This piece joins two guide blocks to the free end of a gantry's bridge, round a fixed cover. Heights are from the underside of the base that carries the guide's rail, widths from its centreline, lengths from the carriage's front. The blocks' tops lie at 36 mm; their centres are at 31 and 94 mm, and each has four M4 threads, 5 mm deep, on a 26 mm square. The bridge's flat underside is at 73 mm, with M5 screws at ±28.5 mm and at 8, 38 and 112 mm, which enter 10 mm. The base's walls stand from 22.5 to 32.5 mm out and 41 mm high. The cover between them is 46 mm wide, from 53 to 64 mm high. The bridge presses down with up to 260 N and tips it with up to 120 N m. In a crash, 12 mm rubber buffers strike either end at ±7.5 mm, 43 mm high. 200 are needed yearly.

The path from the blocks to the bridge is the same all along the piece: out over the walls, then up beside the cover. That makes it a bar section, so I extrude it in 6063-T6, saw it to 125 mm, mill, tumble and anodise it.

The middle is 15 mm thick, from 36 to 51 mm high, which gives the buffers a full face to strike. It is 41 mm wide and clears the walls by 2 mm. The arms start at 42.5 mm, 1.5 mm over the walls. Tipping puts 6 x 120,000 / 125² / 2 = 23 N on each millimetre of arm at the ends, 8 mm out. At 8.5 mm thickness that is 23 x 8 x 6 / 8.5² = 15 MPa, so clearances set the shape and not strength.

The wings are 8 mm thick, which leaves 1.5 mm beside each M5 thread and 1.5 mm to the cover. Eight M4 screws sit 3 mm deep in the deck, with 12 mm of metal under their heads, so an M4 x 16 enters the blocks by 4 mm.

The part in CadQuery (millimetres):

```python
"""Support carriage."""

import cadquery as cq

FLOOR = 8  # height of the base's floor, on which the rail stands
WING_H = 73  # mounting face of the carriage

# Guide
top, along, across, grip = 28, 26, 26, 12
block_screw = 4

# Support
w, wing, waist = 65, 8, 20.5
arm_low, deck = 42.5, 51
length = 125
wing_screws = (-54.5, -24.5, 49.5)
wing_screw, wing_depth = 5, 12
blocks = (31, 94)

PITCH = {3: 0.5, 4: 0.7, 5: 0.8, 6: 1}  # ISO metric coarse
CLEAR = {3: 3.4, 4: 4.5, 5: 5.5, 6: 6.6}  # ISO 273 medium
COUNTERBORE = {3: 6, 4: 7.5, 5: 9.5, 6: 11}
BOTH = (-1, 1)

side, inner, sole = w / 2, w / 2 - wing, FLOOR + top
half = [
    (waist, sole),
    (waist, arm_low),
    (side - 5, arm_low),
    (side, arm_low + 7),
    (side, WING_H),
    (inner, WING_H),
    (inner, deck),
]
section = half + [(-x, z) for x, z in reversed(half)]

bar = cq.Workplane("XZ").polyline(section).close().extrude(-length)

# Corners of the arms and the deck
bar = (
    bar.edges("|Y")
    .filter(lambda e: abs(e.Center().x) > waist + 1 and arm_low - 0.1 < e.Center().z < deck + 0.1)
    .fillet(1)
)
# Corners between the waist and the arms
bar = (
    bar.edges("|Y")
    .filter(lambda e: abs(e.Center().x) < waist + 0.1 and sole + 0.1 < e.Center().z < arm_low + 0.1)
    .fillet(0.5)
)

# Screws into the guide's blocks
block_points = [(s * across / 2, y + k * along / 2) for s in BOTH for y in blocks for k in BOTH]
bar = (
    bar.copyWorkplane(cq.Workplane("XY", origin=(0, 0, deck)))
    .pushPoints(block_points)
    .cboreHole(CLEAR[block_screw], COUNTERBORE[block_screw], deck - sole - grip)
)

# Tapped holes in the wings
wing_points = [(s * (w - wing) / 2, length / 2 + y) for s in BOTH for y in wing_screws]
wing_face = cq.Workplane("XY", origin=(0, 0, WING_H))
bar = bar.copyWorkplane(wing_face).pushPoints(wing_points).hole(wing_screw, wing_depth)
bar = (
    bar.copyWorkplane(wing_face)
    .pushPoints(wing_points)
    .hole(wing_screw - PITCH[wing_screw], wing_depth + 3 * PITCH[wing_screw])
)

result = bar
```
